- The part holds up the hinge of a heavy lid. Its top is 223 mm above a steel deck.
- Datum: deck surface, the robot's centre plane, and the vertical plane of the post's rear face (y 0, forward positive).
- Below: 2 mm steel deck, flat. A steel cross wall carries it up to y -29; ahead of that nothing supports it from below.
- On top: a steel bar 110 mm wide that takes the hinge screws. Their tapped holes go right through it at x ±10 and ±26, y 23.7, and need free space underneath. Two more screws, at x ±30, y -4, tie the bar to the flange of a plastic tub, which is screwed to the deck.
- On the rear face: a bracket 30 mm wide, centred at x -32, from 145 to 219 mm up. A spring loads it with 196 N downward, 20 mm behind the face.
- In front: a plastic shell, whose inner face is at y 33 near the top.
- Worst load: the open lid leans forward on the hinge's stop with 5 kg of goods, about 12 N m, and someone leans on it with 50 N, 368 mm from the hinge. Together they bend the post forward with 30 N m.
- Indoors; 4,000 a year.

Stiffness decides the shape. A flat 3 mm plate 110 mm wide has a second moment of only 248 mm⁴. Under 30 N m it would turn at the top by 30,000 x 223 / (210,000 x 248) = 0.13 rad, which moves the lid's edge by 47 mm.

Bent into a channel with sides 31 mm deep, the same sheet has about 38,000 mm⁴, and that movement falls to about 0.3 mm. The stress is then near 19 MPa.

That is the post's own bend, and it counts on the tub. On the deck alone the post would tilt: over the 29 mm back to the cross wall, even the deck's whole width of 400 mm (267 mm⁴) would give 30,000 x 29 / (210,000 x 267) = 0.016 rad, or 6 mm at the lid's edge. The tub's flange prevents this by holding the bar back with up to 30,000 / 232 = 130 N, so its two screws must be in before the lid is loaded.

The channel opens forward. Its flat back faces the spring bracket and gives it a plain surface to weld to, and the hollow leaves the tapped holes open below the bar. The sides end 2 mm short of the shell.

It is DC01 sheet, laser cut with two bends and no holes. The square-cut ends are welded to deck and bar, and the whole is powder coated afterwards.

The model, in CadQuery:

```python
"""Hinge post, drawn where it stands in the robot: the deck's surface is at z 274, the post's rear face at y 115."""

import cadquery as cq

WALL = 3  # moulded shells
WAIST_Z = 277
DECK_Z = WAIST_Z - WALL  # top of the steel deck
SHOULDER_Z = 505  # top of the white shells
FOOT_Y = (124, 146)
MAST_X, MAST_Y, MAST_T, BAR_SIZE = 55, 115, 3, (40, 8)  # the steel post under the hinge, and the bar that caps it

height = SHOULDER_Z - BAR_SIZE[1] - DECK_Z
depth = FOOT_Y[1] - MAST_Y

# the sheet's inner bend radius equals its thickness
inside = (
    cq.Workplane("XY", origin=(0, MAST_Y + MAST_T, DECK_Z))
    .box(2 * (MAST_X - MAST_T), depth - MAST_T, height, centered=(True, False, False))
    .edges("|Z and <Y")
    .fillet(MAST_T)
)
post = (
    cq.Workplane("XY", origin=(0, MAST_Y, DECK_Z))
    .box(2 * MAST_X, depth, height, centered=(True, False, False))
    .edges("|Z and <Y")
    .fillet(2 * MAST_T)
    .cut(inside)
)

result = post
```
